We need the outer skin of a centrifuge lid, the surface that users grip, press and wipe with ethanol. It covers a steel plate 536 mm wide from y = −310 to 316 mm (from the rotor's axis, y to the rear) and takes M4 screws from below at (±200, −285), (±225, ±130) and (±215, 285); with heights from the plate's top face, the fixed deck lies at −11 mm, a 36 mm window stem passes through on the axis with its flange seated at +32 mm, and in front the lid must close over the top edge, at −40 mm, of a screen frame in a recess 472 mm wide whose face leans back 12° and passes y = −341 mm at that height, 3.5 mm in front of the frame. The body below is 566 mm wide, a hand presses the lid shut with up to 60 N near the front, and 3,000 are made a year.

A deep, curved shell at 3,000 a year suits injection moulding. PC-ABS V0 is tough and flame retardant, and lacquer protects it from wiping. The wall is about 3 mm thick, with 0.6° of draft on the sides.

The skin follows the body's 566 mm width, and its edge stops 4 mm above the deck. In front, a 467 mm wide tongue reaches down to −44 mm. It covers the screen frame's edge by 4 mm and leaves about 2 mm a side in the recess.

The top is arched, highest near the window, so liquid runs off. A raised pad with a top of about 127 × 58 mm shows where to press, and a shallow scoop across the tongue gives the fingers a grip. A solid pad would be 4.4 to 7.8 mm thick against the wall's 3 mm, and its top would sink in plain sight. So the pad is hollowed from below to leave 3 mm, with the hollow's roof at +24 mm.

Eight posts, 10 mm across, stand on the plate. Each is cored 5 mm wide for a threaded insert, and the core runs on upward to avoid a thick lump that would sink on the visible side. The window hole is 36.4 mm.

The part in CadQuery (millimetres):

```python
"""Lid skin. The rotor's axis is x = y = 0; the steel plate's top face is at z = 321."""

from math import cos, radians, sin, tan
import cadquery as cq

SIDES = (-1, 1)
PLATE_T = 3
WALL, DRAFT = 3, 0.6
HALF = 283
TUCK_HIGH = 2
EAVE = 324
CHEEK = 341
SHOULDER = 25
NOSE_Y = -370
NOSE_Z = 143
LEAN = 12
# the leaning front, with its normal into the part
FACE = cq.Plane((0, NOSE_Y, NOSE_Z), (-1, 0, 0), (0, cos(radians(LEAN)), -sin(radians(LEAN))))
RECESS_HALF = 236
BEZEL_TOP = 281
LID_Z, LID_SKIRT, LID_FRONT, LID_REAR, PAD_TOP, CROWN, TOP = 318, 314, -276, 320, 348, 353, 361
TONGUE_HALF, TONGUE_Z, PORT_D = RECESS_HALF - 2.5, 277, 36
LID_BOSSES = [(s * x, y) for s in SIDES for x, y in ((200, -285), (225, -130), (225, 130), (215, 285))]


def outline(points):
    """A sketch through corners (x, y) or (x, y, radius)."""
    corners = [p[:2] for p in points]
    sketch = cq.Sketch().polygon(corners + corners[:1])
    for x, y, radius in (p for p in points if len(p) > 2):
        sketch = sketch.reset().vertices(cq.NearestToPointSelector((x, y, 0))).fillet(radius)
    return sketch.reset()


def mirrored(points):
    return outline(points + [(-x, *rest) for x, *rest in points[::-1]])


def face_y(z, depth=0):
    """The y of the leaning front at height z, or of a plane that deep behind it."""
    return NOSE_Y + (z - NOSE_Z) * tan(radians(LEAN)) + depth / cos(radians(LEAN))


def face_up(z):
    return (z - NOSE_Z) / cos(radians(LEAN))


def shoulder(half, t):
    """The eave and the slope above it, seen from the front, t inside the skin."""
    eave = EAVE - t * tan(radians(45 - SHOULDER / 2))
    return [(half - t, eave, 7 - t), (half - t - 100, eave + 100 * tan(radians(SHOULDER)))]


def across(points):
    """A block over the whole width, from its outline seen from the side."""
    return cq.Workplane("YZ", origin=(-HALF, 0, 0)).placeSketch(outline(points)).extrude(2 * HALF)


def lid_form(t):
    """The lid as a solid, t inside its skin, before its lower edge is trimmed."""
    # the grip across the tongue
    low, high = face_up(TONGUE_Z + 6), 260
    grip = cq.Sketch().rect(2 * (TONGUE_HALF - 8), high - low).vertices().fillet(22)
    scoop = (
        cq.Workplane(FACE)
        .workplane(offset=t - 0.5)
        .center(0, (low + high) / 2)
        .placeSketch(grip)
        .extrude(7.5, taper=60)
        .intersect(across([
            (-400, 260),
            (face_y(CHEEK - 14, t) - 1, 260),
            (face_y(CHEEK - 14, t) + 0.5, 360),
            (-400, 360),
        ]))
    )

    plan = (
        cq.Workplane("XY", origin=(0, 0, 270))
        .placeSketch(mirrored([
            (TONGUE_HALF - t, -380),
            (TONGUE_HALF - t, LID_FRONT + t, 1 + t),
            (HALF + 1 - t, LID_FRONT + t, 8 - t),
            (HALF + 1 - t, LID_REAR + 3 - t, 24 - t),
        ]))
        .extrude(TOP - 270, taper=DRAFT)
    )
    front = (
        cq.Workplane("XZ", origin=(0, 400, 0))
        .placeSketch(mirrored([(HALF - t, 270), *shoulder(HALF - TUCK_HIGH, t)]))
        .extrude(800)
    )

    return (
        cq.Workplane("YZ", origin=(-HALF, 0, 0))
        .moveTo(face_y(CHEEK - t, t), CHEEK - t)
        .threePointArc((20, CROWN - t), (LID_REAR - 1 - t, CHEEK + 3 - t))
        .lineTo(LID_REAR + 1 - t, 270)
        .lineTo(face_y(270, t), 270)
        .close()
        .extrude(2 * HALF)
        .edges("|X")
        .edges("not <Z")
        .fillet(13 - t)
        .intersect(plan)
        .intersect(front)
        .cut(scoop)
    )


def under_lid():
    """All that lies below the skin's edge."""
    lip = (
        cq.Workplane("XZ", origin=(0, -300, 0))
        .placeSketch(mirrored([(TONGUE_HALF - 2, TONGUE_Z, 27), (TONGUE_HALF + 2, LID_Z)]))
        .extrude(150)
        .intersect(across([
            (-450, 270),
            (face_y(270, 3.2), 270),
            (face_y(BEZEL_TOP + 1, 3.2), BEZEL_TOP + 1),
            (face_y(BEZEL_TOP + 3, 13), BEZEL_TOP + 3),
            (face_y(LID_Z, 13), LID_Z),
            (-450, LID_Z),
        ]))
    )
    return (
        cq.Workplane("XY", origin=(0, 0, 200))
        .box(800, 880, LID_SKIRT - 200, centered=(True, True, False))
        .cut(lip)
    )


def press_pad(t):
    """The pad to press the lid shut, t inside its skin."""
    return (
        cq.Workplane("XY", origin=(0, -262.5, CHEEK - t))
        .placeSketch(cq.Sketch().rect(144 - t, 75 - t).vertices().fillet(30))
        .extrude(PAD_TOP - CHEEK, taper=50)
    )


# cored bosses for M4 inserts
slope = tan(radians(0.5))
boss = (
    cq.Workplane("XZ")
    .polyline([(2.5, 0), (5, 0), (5 + 90 * slope, 90), (2.5 - 81 * slope, 90), (2.5, 9)])
    .close()
    .revolve(360, (0, 0, 0), (0, 1, 0))
    .val()
)
bosses = (
    cq.Workplane("XY", origin=(0, 0, LID_Z + PLATE_T))
    .pushPoints(LID_BOSSES)
    .eachpoint(lambda loc: boss.moved(loc))
    .intersect(lid_form(WALL / 2))
)

port = cq.Workplane("XY", origin=(0, 0, TOP - 20)).circle((PORT_D + 0.4) / 2).extrude(20)

result = (
    lid_form(0)
    .union(press_pad(0))
    .cut(lid_form(WALL))
    .cut(press_pad(WALL))  # keeps the pad as thin as the wall
    .union(bosses)
    .cut(under_lid())
    .cut(port)
)
```
